A robot's forearm bolts to a bearing through this piece. Measure back from the forearm's joint face.

- Forearm: an 86 mm H7 recess, 4 deep; twelve M6 screws on a 116 mm circle, 10 mm under their heads; a slot for a 4 mm dowel at 58 mm radius, 9° from the first screw.
- Bearing: its inner ring, 88 mm bore and 113 outside, has its face at 13 mm. Twelve M5 screws on a 100 mm circle, 15° round from the M6, go through it and a 1.5 mm shim into the output of the reducer that turns the forearm. The outer ring stands still, level with the inner.
- A lip seal for 130 mm runs between 2 and 12 mm.
- A 28 mm cable sleeve is pressed through the middle.

Estimated bending is 310 N m at rest and 1,400 at peaks, with 240 N m of torque. Grease on one side, weld dust on the other. 300 a year.

Everything here is round and must run true, so I turn it from C45. The seal track and the bearing's pilot are cut in one chucking.

The body is 13 mm thick. An 88 mm pilot, 4 mm long, enters the bearing, and an 86 mm spigot, 3 mm long, enters the forearm. The rim is 130 mm for the seal. Outside 109 mm diameter the back face steps away by 1 mm, so it bears on the turning inner ring and clears the fixed outer one.

The M5 heads are sunk 5.5 mm, below the joint face, so the forearm sits flat over them. The M6 threads lie between and outside them. Both sets of holes run through to the grease side. All these screws go in with thread lock, which seals the M6 in their threads. The M5 pass through with clearance, so anaerobic sealant on the forearm's joint face stops what grease comes past their heads. At 1,400 N m the most loaded M6 sees 4 × 1,400/(12 × 0.116) = 4.0 kN, and the most loaded M5 4.7 kN. The dowel is pressed in here. The 28 mm bore is held to H6 for the sleeve's press fit.

The part in CadQuery (millimetres):

```python
"""Hub of the robot's fourth joint, J4. The forearm's joint face is z = 0 and z points into the forearm, so what the brief measures back from that face is negative here."""

import math
import cadquery as cq

LEAD = 0.6  # lead-in chamfer of seats and spigots
PLAY = 0.04  # off the diameter of a pilot: the mean clearance of H7/h7
TIGHT = 0.02  # interference of dowels
POINT = math.tan(math.radians(20))  # 140 degree drill point
CLEAR = {5: 5.5}
COUNTERBORE = {5: 10}

SPIGOT = 3  # how far the spigot stands in the forearm's recess
J4_OUTPUT_D = 110
J4_SUPPORT_D = 88
J4_SUPPORT_X = 185
J4_SEAL_D = 130
REAR_X, FOREARM_PILOT = 198, 86

SLEEVE_D = 28
HUB_T, HUB_PILOT = REAR_X - J4_SUPPORT_X, 4

# (radius, height)
outer = [
    (J4_SUPPORT_D / 2 - LEAD, -HUB_T - HUB_PILOT),
    ((J4_SUPPORT_D - PLAY) / 2, LEAD - HUB_T - HUB_PILOT),
    ((J4_SUPPORT_D - PLAY) / 2, -HUB_T),
    (J4_OUTPUT_D / 2 - 0.5, -HUB_T),
    (J4_OUTPUT_D / 2 - 0.5, 1 - HUB_T),
    (J4_SEAL_D / 2 - 0.5, 1 - HUB_T),
    (J4_SEAL_D / 2, 1.5 - HUB_T),
    (J4_SEAL_D / 2, -1),
    (J4_SEAL_D / 2 - 1, 0),
    ((FOREARM_PILOT - PLAY) / 2, 0),
    ((FOREARM_PILOT - PLAY) / 2, SPIGOT - LEAD),
    (FOREARM_PILOT / 2 - LEAD, SPIGOT),
]
inner = [
    (SLEEVE_D / 2 + LEAD, -HUB_T - HUB_PILOT),
    (SLEEVE_D / 2, LEAD - HUB_T - HUB_PILOT),
    (SLEEVE_D / 2, SPIGOT - LEAD),
    (SLEEVE_D / 2 + LEAD, SPIGOT),
]
hub = cq.Workplane("XZ").polyline([*outer, *inner[::-1]]).close().revolve(360, (0, 0, 0), (0, 1, 0))

# through the inner ring into the reducer's output
hub = (
    hub.copyWorkplane(cq.Workplane("XY"))
    .polarArray(100 / 2, 15, 360, 12)
    .cboreHole(CLEAR[5], COUNTERBORE[5], 5.5)
)

# M6 threads for the forearm's screws
hub = hub.copyWorkplane(cq.Workplane("XY")).polarArray(116 / 2, 0, 360, 12).hole(6)

# reamed hole of the dowel that clocks the forearm
dowel_d, dowel_depth = 4 - TIGHT, 10 / 2
core, deep = 4 - 0.2, dowel_depth + 1.5
angle = math.radians(9)
dowel_hole = (
    cq.Workplane("XZ")
    .polyline([
        (0, 0),
        (dowel_d / 2, 0),
        (dowel_d / 2, -dowel_depth),
        (core / 2, -dowel_depth),
        (core / 2, -deep),
        (0, -deep - POINT * core / 2),
    ])
    .close()
    .revolve(360, (0, 0, 0), (0, 1, 0))
    .translate((58 * math.cos(angle), 58 * math.sin(angle), 0))
)

result = hub.cut(dowel_hole)
```
